- Joins a ball nut to the hollow rod that it pushes, and keeps both from turning.
- Datum: front face of the nut's flange, on the axis; x forward.
- Nut: body 22 x 27 long ahead of a 42 flange 8 thick, with 4.5 holes on a 32 circle, four of them 90° apart.
- Rod: end face at x 56, 30 outside; its socket has a 26.5 pilot 4 deep, then M26 x 1.5 to 17.5, and ends at 20.5.
- Frame: 43 bore with four grooves, 6.4 wide, reaching radius 24.6, midway between the nut's four holes. Four plastic pads, 18 x 6.1 x 5.4 high with round ends, run in them.
- A 12 mm screw passes through.
- A rubber ring, 41 x 31, stops it from the front at x 56.
- Grease arrives from above at x 31.5, midway between two grooves; air must leave the rod.
- Loads: 1,270 N thrust, 0.95 N m. 400 a year.

Nut, rod and guide have to share one axis, so the carrier is turned from 6061 bar; bolt holes and pad pockets are then milled.

The rear land is 42 mm across and 14 long, enough for the M4 threads with their drill points. The front land, also 42, holds the pads and gives the rubber ring its face. Between them the waist is cut to 28 mm, which saves 42 g and still carries only 1,270 / 233 = 5 MPa round the nut.

Each pad is pressed into a pocket 6 mm wide, with its floor 19 mm from the axis, so it reaches 24.4 mm into a groove of 24.6. Should one pad take all the torque, it feels 0.95 / 0.0239 = 40 N.

The front end is a pilot, a relief and M26 x 1.5, which centre and hold the rod. An 18 mm bore clears the screw. A 3 mm hole in the waist, just ahead of the nut, lets grease in and air out.

The part in FreeCAD (millimetres):

```python
"""Nut carrier.

The brief's datum is z = 0 and its x runs along z here; its "above" lies midway between +x and +y.
GREASE_X, NUT_X, ROD_X and CARRIER_X count from a point 44 mm behind the datum.
"""

import math
import FreeCAD as App
import Part
from FreeCAD import Vector

LEAD_IN, EDGE = 0.5, 0.3  # chamfers of bores and spigots; broken edges
PILOT_PLAY = 0.06
GREASE_X = 75.5
NUT_X = 36
NUT_D = 22
NUT_L = 35
NUT_FLANGE_L = 8
NUT_PCD = 32
NUT_BOLT_ANGLES = (45, 135, 225, 315)
NUT_BOLT_DEPTH = 9.5
ROD_X = 100
ROD_THREAD = 26
ROD_PILOT = 26.5
PLUG_PILOT_L, PLUG_RELIEF_D, RELIEF_L, PLUG_L = 3, 23.6, 3, 16  # the threaded end that enters the rod
CARRIER_X = NUT_X + NUT_FLANGE_L
CARRIER_L = ROD_X - CARRIER_X
CARRIER_D, CARRIER_BORE, WAIST_D, WAIST = 42, 18, 28, (14, 34)
GUIDE_ANGLE, PAD_W, PAD_L, PAD_H, PAD_FLOOR, PAD_Z, GREASE_WAY = 45, 6, 18, 5.4, 19, 45, 3
PITCH = {2: 0.4, 2.5: 0.45, 3: 0.5, 4: 0.7, 5: 0.8, 6: 1}
RUN_OUT, DRILL_POINT = 2, 140  # pitches drilled past a blind thread; the drills' point angle


def polar(d, angles):
    return [(d / 2 * math.cos(math.radians(a)), d / 2 * math.sin(math.radians(a))) for a in angles]


def chamfered(*corners):
    """A turned outline as (diameter, z) points; a third number is the chamfer at that corner."""
    points = []
    for k, (d, z, *size) in enumerate(corners):
        if not size:
            points.append((d, z))
            continue
        for other in (corners[k - 1], corners[(k + 1) % len(corners)]):
            run = math.hypot((other[0] - d) / 2, other[1] - z)
            points.append((d + (other[0] - d) * size[0] / run, z + (other[1] - z) * size[0] / run))
    return points


def half_section(points):
    corners = [Vector(d / 2, 0, z) for d, z in points]
    return Part.Face(Part.makePolygon(corners + corners[:1]))


def cutter(points):
    return half_section(points).revolve(Vector(0, 0, 0), Vector(0, 0, 1), 360)


def point_of(d):
    return d / 2 / math.tan(math.radians(DRILL_POINT / 2))


def tapped_hole(m, depth):
    """A blind thread from z = 0 downward, with the tap drill's run-out and point."""
    core, drilled = m - PITCH[m], depth + RUN_OUT * PITCH[m]
    return cutter([(0, 0), (m, 0), (m, -depth), (core, -depth), (core, -drilled), (0, -drilled - point_of(core))])


def lower(points):
    return [App.Placement(Vector(x, y, 0), App.Rotation(Vector(1, 0, 0), 180)) for x, y in points]


def radial(angle, r, z):
    """A place on the side of a piece, its z pointing away from the piece's axis."""
    turn = App.Placement(Vector(0, 0, 0), App.Rotation(Vector(0, 0, 1), angle))
    return turn * App.Placement(Vector(r, 0, z), App.Rotation(Vector(0, 1, 0), 90))


def slot(length, width, height):
    """A round-ended slot along x, centred on the origin and rising from z = 0."""
    x, r = (length - width) / 2, width / 2
    outline = Part.Wire([
        Part.LineSegment(Vector(-x, -r, 0), Vector(x, -r, 0)).toShape(),
        Part.Arc(Vector(x, -r, 0), Vector(x + r, 0, 0), Vector(x, r, 0)).toShape(),
        Part.LineSegment(Vector(x, r, 0), Vector(-x, r, 0)).toShape(),
        Part.Arc(Vector(-x, r, 0), Vector(-x - r, 0, 0), Vector(-x, -r, 0)).toShape(),
    ])
    return Part.Face(outline).extrude(Vector(0, 0, height))


NUT_SCREWS = polar(NUT_PCD, NUT_BOLT_ANGLES)


def plug_end(z, way):
    """The pilot, relief and thread that enter the rod, from its shoulder at z."""
    pilot = ROD_PILOT - PILOT_PLAY
    return [(pilot, z), (pilot, z + way * PLUG_PILOT_L, EDGE), (PLUG_RELIEF_D, z + way * PLUG_PILOT_L), (PLUG_RELIEF_D, z + way * (PLUG_PILOT_L + RELIEF_L)),
            (ROD_THREAD, z + way * (PLUG_PILOT_L + RELIEF_L)), (ROD_THREAD, z + way * PLUG_L, 1.2)]


CARRIER_PROFILE = chamfered(
    (NUT_D + PILOT_PLAY, 0, LEAD_IN), (CARRIER_D, 0, LEAD_IN), (CARRIER_D, WAIST[0]), (WAIST_D, WAIST[0]), (WAIST_D, WAIST[1]), (CARRIER_D, WAIST[1]),
    (CARRIER_D, CARRIER_L, LEAD_IN), *plug_end(CARRIER_L, 1), (CARRIER_BORE, CARRIER_L + PLUG_L),
    (CARRIER_BORE, NUT_L - NUT_FLANGE_L + 0.5), (NUT_D + PILOT_PLAY, NUT_L - NUT_FLANGE_L + 0.5))

carrier = half_section(CARRIER_PROFILE).revolve(Vector(0, 0, 0), Vector(0, 0, 1), 360)

screw_hole = tapped_hole(4, NUT_BOLT_DEPTH)
for place in lower(NUT_SCREWS):
    carrier = carrier.cut(screw_hole.transformed(place.toMatrix()))

pad = slot(PAD_L, PAD_W, PAD_H)
for a in (0, 90, 180, 270):
    carrier = carrier.cut(pad.transformed(radial(a, PAD_FLOOR, PAD_Z).toMatrix()))

# faces up, to where the grease arrives while the rod is drawn in; it also vents the rod
grease_way = Part.makeCylinder(GREASE_WAY / 2, WAIST_D / 2, Vector(0, 0, 0), Vector(0, 0, -1))
carrier = carrier.cut(grease_way.transformed(radial(90 - GUIDE_ANGLE, WAIST_D / 2, GREASE_X - CARRIER_X).toMatrix()))

result = carrier
Part.show(result)
```
